Each side of a 2000 kg carrier rests on a swinging arm, and the arm's 30 mm pivot pin needs a support at its outer end. Your part is that support; the frame's side wall holds the inner end.

Datum is the pin's axis, x forward, z up. The steel base plate's top is at z = -62, and a 12 mm frame plate lies above with its underside at z = 70.6. The arm's outer face is 2.5 mm inboard of your part. In the base plate, an opening for a swivelling caster starts at x = 32. Another opening ends flush with your part's inner face: the arm comes up through it from below, and the 2 mm flange of its bush passes your part with 0.5 mm to spare. A 6 mm locking plate sits on your outer face and keeps the pin from turning or sliding; its two M6 screws are at x = ±20, z = 24.

The pin pushes upward with up to 12 kN. Up to 10.6 kN of it comes on your part, because the drive wheel, which bears up to 45% of the load, stands 49 mm outboard of the arm's middle, and the pin's two supports are only 57 mm apart. We build 240 a year.

The force goes up, from the pin into the plate above, so that is where the width belongs. I cut the lug from 12 mm S355 by laser and weld it at top and bottom. At the foot the weld runs along the outer face and the two ends only, as a bead on the inner face would stop the arm on its way up. It is 70 mm wide from about the pin's axis upwards. The pin presses on the bore with 10 600/(30 × 12) = 29 MPa, so strength is no issue.

The foot narrows to 30 mm. At the full 70 mm it would reach x = 35, over the edge of the caster's opening, with a corner that has no plate under it. Sloping flanks with 10 mm radii lead from one width to the other.

The 30 mm bore is finished after welding, in line with the side wall's, because welding pulls the plates and the pin needs both seats on one axis. Two M6 threads right through the plate take the locking plate.

The part in FreeCAD (millimetres):

```python
"""Lug, drawn flat: y is the height above the floor, with the pin's axis at y = 100, and z runs outward from the inner face."""

import FreeCAD as App
import Part
from FreeCAD import Vector

PLATE, HEAVY = 6, 12
BASE_Z = 32
BASE_TOP = BASE_Z + PLATE
WHEEL_D = 200
AXLE_Z = WHEEL_D / 2
PIVOT_D = 30
BRIDGE_Z = 170.6
KEEPER_PITCH = 40
KEEPER_Z = 124
LUG_L = 70
LUG_FOOT = 30
SIDES = (1, -1)
KEEPER_SCREWS = [(s * KEEPER_PITCH / 2, KEEPER_Z) for s in SIDES]


def holes(d, spots):
    return [Part.makeCylinder(d / 2, HEAVY + 2, Vector(x, y, -1)) for x, y in spots]


half = [(LUG_FOOT / 2, BASE_TOP), (LUG_FOOT / 2, 62), (LUG_L / 2, 90), (LUG_L / 2, BRIDGE_Z)]  # the caster swings past its foot
points = [Vector(x, y, 0) for x, y in half + [(-x, y) for x, y in half[::-1]]]
p = Part.Face(Part.makePolygon(points + points[:1])).extrude(Vector(0, 0, HEAVY))

# the upright edges between the foot and the top
bends = [
    e for e in p.Edges
    if e.BoundBox.ZLength > HEAVY / 2 and BASE_TOP + 1 < e.CenterOfMass.y < BRIDGE_Z - 1
]
p = p.makeFillet(10, bends)
p = p.cut(holes(PIVOT_D, [(0, AXLE_Z)]) + holes(6, KEEPER_SCREWS))

result = p
Part.show(result)
```
